The hand knob of a small gas valve is moulded in phenolic, which is too brittle for a set screw's thread. An insert in its hub has to join it to the steel shaft.

Requirements, with heights from the hub's lower face, where the insert starts:

- Shaft: 6.3 mm diameter, entering from below and ending at 12 mm. It has a flat 2.4 mm from the axis, from 2 mm up to its end.
- Set screw: M5 × 8 mm, square to the flat at 5.5 mm height. It comes in through a 5.5 mm hole in the hub.
- Hub: 25 mm diameter above a 1 mm radius at its foot, with 20.4 mm of height available. Keep at least 2.5 mm of plastic round and above the insert.
- Torque: up to 1.5 N m in either direction, for 25,000 valve openings.
- The knob must slip off by hand once the screw is loosened.
- Dry indoor air, -30 to 80 °C.
- Quantity: 4,000 a year.

Two joints matter here: a permanent one to the plastic and a removable one to the shaft. Brass C360 cuts freely, so the insert is knurled, reamed and parted from bar.

It is 18 mm across, which leaves 3.5 mm of plastic in the hub, and 2.5 mm at its rounded foot. A diamond knurl keys it against turning and pulling out. At 1.5 N m the force at its surface is 1.5 / 0.009 = 167 N; over π × 18 × 13 = 735 mm² that is only 0.23 MPa on the phenolic.

The 6.35 mm bore slides over the 6.3 mm shaft. At 13 mm long, the insert reaches 1 mm past the shaft's end.

The M5 hole is drilled and tapped after moulding, through the hub. The insert therefore goes into the mould without a side hole that phenolic could fill. The 5.5 mm hub drill stops 8.5 mm from the axis, just inside the brass, and its point leaves a lead-in. About 5.2 mm of thread remains, one screw diameter.

The part in FreeCAD (millimetres):

```python
"""Knob insert."""

import math

import FreeCAD as App
import Part
from FreeCAD import Vector

M5 = 5
SHAFT_BORE = 6.35
INSERT_D, INSERT_L = 18, 13
SET_Z = 5.5
SET_HOLE = 5.5
SET_HOLE_END = 8.5
drilled = True

# a diamond knurl keys it in the knob; drawn plain
body = Part.makeCylinder(INSERT_D / 2, INSERT_L)
body = body.cut(Part.makeCylinder(SHAFT_BORE / 2, INSERT_L))
if drilled:  # after moulding, through the knob's hub; that drill's point leaves the countersink
    end = Vector(0, SET_HOLE_END, SET_Z)
    point_h = SET_HOLE / 2 / math.tan(math.radians(118 / 2))
    body = body.cut(Part.makeCylinder(M5 / 2, SET_HOLE_END, end, Vector(0, -1, 0)))
    body = body.cut(Part.makeCone(SET_HOLE / 2, 0, point_h, end, Vector(0, -1, 0)))
    body = body.cut(Part.makeCylinder(SET_HOLE / 2, INSERT_D / 2, end, Vector(0, 1, 0)))

result = body.removeSplitter()
Part.show(result)
```
